Front and rear gearboxes of a model truck are linked by one shaft that drops into a cup at each end. x = 0 is the front cup's mouth, x rearward.

Both cups have a 5.2 mm bore and a 1.7 mm wide slot right across, for a 1.5 x 8 mm drive pin. Front: slot floor at x = -4.7, bore floor at -6.5. Rear: mouth at 84.5, slot floor at 89.2, bore floor at 91.0. The gearboxes may sit 0.6 mm out of line, and the shaft needs at least 1 mm of end float in all. A motor's can lies 5.1 mm from the axis.

It carries up to 0.25 N m, reversing, at 6,000 rpm, and gets wet. We make 30,000 trucks a year, one shaft each.

A straight bar with a thick head at each end does this, and wire gives it without waste: 3.5 mm cold-heading steel, cut, its ends upset to 5 mm, cross-drilled and zinc plated against water. Turning it from 5 mm bar would cut away half the metal over most of its length.

At 0.25 N m the 3.5 mm shank sees 16 x 250/(π x 3.5³) = 30 N/mm², which is low for this steel.

The heads have 0.2 mm of play in the cups. At 4.4 mm long they can rock 2.6 degrees, which over the length takes up 4 mm of offset, far more than the 0.6 mm asked. The pins press into 1.5 mm holes 90.9 mm apart. Between the slot floors, 93.9 mm apart, that leaves 1.5 mm of end float, and the heads stay clear of the bores' floors.

CAD program (CadQuery, mm):

```python
"""Centre shaft. z runs rearward along it from the front pin's hole, which lies at x = -3.2 when the end float is shared equally."""

import cadquery as cq

WHEELBASE = 180
COLLAR = 25
SLIPPER_END = 46.5
BONE_AT = 8.8
BONE_X = (-WHEELBASE / 2 + COLLAR + BONE_AT, WHEELBASE / 2 - SLIPPER_END - BONE_AT)

length = BONE_X[1] - BONE_X[0]
shaft = cq.Workplane("XY").circle(1.75).extrude(length)
for z in (0, length):
    end = cq.Workplane("XY", origin=(0, 0, z)).circle(2.5).extrude(4.4 / 2, both=True)
    shaft = shaft.union(end)

pin_holes = (
    cq.Workplane("XZ")
    .pushPoints([(0, 0), (0, length)])
    .circle(0.75)
    .extrude(6 / 2, both=True)
)

result = shaft.cut(pin_holes)
```
